Tyre for the driven wheels of a 300 g toy robot that steps over a printed card board and also runs on tables and hard floors. The robot counts wheel turns to measure its way, so the tyre must not creep on its rim.

Mating sizes, from the wheel's axis and the middle of the rim:
- Rim: 31.2 mm across, 6 mm wide, in ABS.
- Five equally spaced lugs on the rim's middle line: 0.6 mm high, 3 mm long round the rim, 1.4 mm wide.
- Axle 18 mm above the floor.
- The slot in the robot's floor is 7.8 mm wide, centred on the tyre.

Each wheel carries about 1.5 N. A clutch limits the wheel's torque to about 80 N mm. The tyre goes on by hand, without glue. Yearly need: 200,000.

TPE grips card and smooth floors, can be injection moulded, and stretches over the lugs by hand.

The tyre is moulded with a bore of 30.6 mm for the 31.2 mm rim. The 2% of stretch holds it on without glue. Five pockets in the bore take the lugs, so torque does not depend on friction: 80 N mm at 15.6 mm is 5 N, or 1 N a lug. The lugs also stop it from walking sideways.

The outside is moulded 36 mm across, for the axle's height, and 6 mm wide, which leaves 0.9 mm on each side in the floor slot. TPE keeps its volume, so the stretch makes the tyre about 36.5 mm across on the rim. Before the load flattens it a little, the axle stands about 0.25 mm too high, and a turn carries the robot about 1.4% farther than 36 mm would. The way per turn must therefore be measured on fitted tyres. Both edges have a 0.55 mm chamfer.

Seventy-two cross grooves, 0.65 mm deep, form the tread. They open outward from 0.5 to about 0.8 mm, so they release from the mould. Under a groove 2 mm of wall remains, and 1.1 mm where it lies over a pocket.

The model, in FreeCAD:

```python
"""Tyre. Its axis is z, which counts from the robot's middle: the middle of the rim lies at z = 36.5."""

import FreeCAD as App
import Part
from FreeCAD import Vector

WHEEL_R, TYRE_X, RIM_R, TREAD, STRETCH = 18, (33.5, 39.5), 15.6, 72, 0.3
TYRE_MIDDLE, LUGS, LUG_SIZE = sum(TYRE_X) / 2, 5, (0.6, 3, 1.4)  # a lug's height, length round the rim, width
CHAMFER = 0.55
ORIGIN, AXIS = Vector(0, 0, 0), Vector(0, 0, 1)


def rim_lugs(grow=0):
    """The lugs on the rim that key the tyre and keep it on."""
    height, length, width = 2 * (LUG_SIZE[0] + grow), LUG_SIZE[1] + 2 * grow, LUG_SIZE[2] + 2 * grow
    lug = Part.makeBox(height, length, width, Vector(RIM_R - height / 2, -length / 2, TYRE_MIDDLE - width / 2))
    return [lug.rotated(ORIGIN, AXIS, i * 360 / LUGS) for i in range(LUGS)]


inner, outer = TYRE_X
section = Part.makePolygon([
    Vector(RIM_R - STRETCH - 0.06, 0, inner),
    Vector(WHEEL_R - CHAMFER, 0, inner),
    Vector(WHEEL_R, 0, inner + CHAMFER),
    Vector(WHEEL_R, 0, outer - CHAMFER),
    Vector(WHEEL_R - CHAMFER, 0, outer),
    Vector(RIM_R - STRETCH, 0, outer),
    Vector(RIM_R - STRETCH - 0.06, 0, inner),
])
tyre = Part.Face(section).revolve(ORIGIN, AXIS, 360)
tyre = tyre.rotated(ORIGIN, AXIS, 180 / TREAD)  # the seam falls in a groove of the tread
tyre = tyre.cut(rim_lugs(0.02))

profile = Part.makePolygon([
    Vector(WHEEL_R - 0.65, -0.25, inner),
    Vector(WHEEL_R + 0.1, -0.4, inner),
    Vector(WHEEL_R + 0.1, 0.4, inner),
    Vector(WHEEL_R - 0.65, 0.25, inner),
    Vector(WHEEL_R - 0.65, -0.25, inner),
])
groove = Part.Face(profile).extrude(Vector(0, 0, outer - inner))
tyre = tyre.cut([groove.rotated(ORIGIN, AXIS, (180 + i * 360) / TREAD) for i in range(TREAD)])

result = tyre
Part.show(result)
```
